- Lines a valve's steel neck against abrasive slurry and forms the face for the pipe gasket.
- Positions are measured along the pipe from the ball's centre.
- Steel neck: 70 mm bore, its mouth chamfered 2 mm × 45° from 102 to 104; at the pipe end a 110 mm counterbore. The outer face must lie flush at 111.
- A PTFE cushion ring, 100 × 75 × 1, supports it from behind at 105.
- Inner neighbour: a ceramic liner with a 60 mm way. Its 71 mm socket ends at 44.5 and its 73.7 mm rebate runs from 46.6 to 50. A 69 × 2.5 O-ring in that rebate must seal on this part and survive being pushed over it.
- Load: four pipe bolts, 40 kN each, through the gasket.
- 16 bar; dilute nitric acid and cold dilute caustic soda; −20 to 150 °C.
- 2,000 a year.

Slurry and chemicals call for alumina. It is pressed isostatically, cut green, fired, then ground on the fits.

The tube is 69.7 mm outside, which leaves 0.15 mm all round for an elastic bed, and 60 mm inside to match the liner. That gives a wall of 4.85 mm.

The flange is 6 mm thick and 109.7 mm across. If all 160 kN passes through the cushion ring's 3,436 mm², the ceramic sees 47 MPa of compression, which suits it. A 2 mm radius at the flange's root eases the corner.

The nose ends at 45, half a millimetre short of the liner's socket, so ceramic never pushes on ceramic. The O-ring has 2 mm of room for its 2.5 mm cord, a 20% squeeze. A 20° lead-in, 1.6 mm long with rounded edges, lets the ring ride up without being cut.

CAD program (OpenSCAD, mm):

```openscad
// End sleeve. Lines the neck; its flange is the gasket face. Only the neck's inner 18 mm are bedded, so the pipe bolts don't bend it.

$fn = 192;

END = 111;
BORE = 60;
FACE_D = 110;
MOUTH_R = 4;
SLEEVE_BED = 0.3;
EDGE = 0.5;
LEAD_ANGLE = 20;
NOSE_LEAD = 1.6;
LEAD_SLOPE = tan(LEAD_ANGLE);
SLEEVE_D = 70;
SLEEVE_X = 45;
FACE_T = 7;
SLEEVE_CHAMFER = 2;
SHIM_T = 1;
SLEEVE_BACK = END - FACE_T + SHIM_T;

function unit(v) = v / norm(v);

// The arc that rounds corner c between its neighbours p and n.
function rounded(p, c, n, radius) =
    let (
        u = unit(p - c),
        v = unit(n - c),
        half = acos(u * v) / 2,
        centre = c + unit(u + v) * radius / sin(half),
        start = c + u * radius / tan(half) - centre,
        from = atan2(start[1], start[0]),
        turn = (u[1] * v[0] - u[0] * v[1] > 0 ? 1 : -1) * (180 - 2 * half),
        steps = max(4, ceil($fn * abs(turn) / 360))
    )
    [for (i = [0 : steps])
        let (a = from + turn * i / steps)
        centre + radius * [cos(a), sin(a)]];

// A polygon; a corner given as [u, v, radius] is rounded.
module outline(corners) {
    count = len(corners);
    xy = [for (c = corners) [c[0], c[1]]];
    polygon([
        for (i = [0 : count - 1])
            each len(corners[i]) == 3
                ? rounded(xy[(i + count - 1) % count], xy[i], xy[(i + 1) % count], corners[i][2])
                : [xy[i]]
    ]);
}

// Corners of an end sleeve's outside, from the nose to the flange's root; the lead-in ends where the O-ring's room begins.
function sleeve_tube() =
    let (tube = (SLEEVE_D - SLEEVE_BED) / 2)
    [
        [SLEEVE_X, tube - NOSE_LEAD * LEAD_SLOPE, EDGE],
        [SLEEVE_X + NOSE_LEAD, tube, EDGE],
        [SLEEVE_BACK, tube, SLEEVE_CHAMFER]
    ];

module sleeve() {
    rim = (FACE_D - SLEEVE_BED) / 2;
    back = SLEEVE_BACK;
    rotate([0, 90, 0])
        rotate_extrude()
            mirror([1, -1]) // length along y, radius along x
                outline(concat(sleeve_tube(), [
                    [back, rim - 1],
                    [back + 1, rim],
                    [END, rim],
                    [END, BORE / 2, MOUTH_R],
                    [SLEEVE_X, BORE / 2]
                ]));
}

sleeve();
```
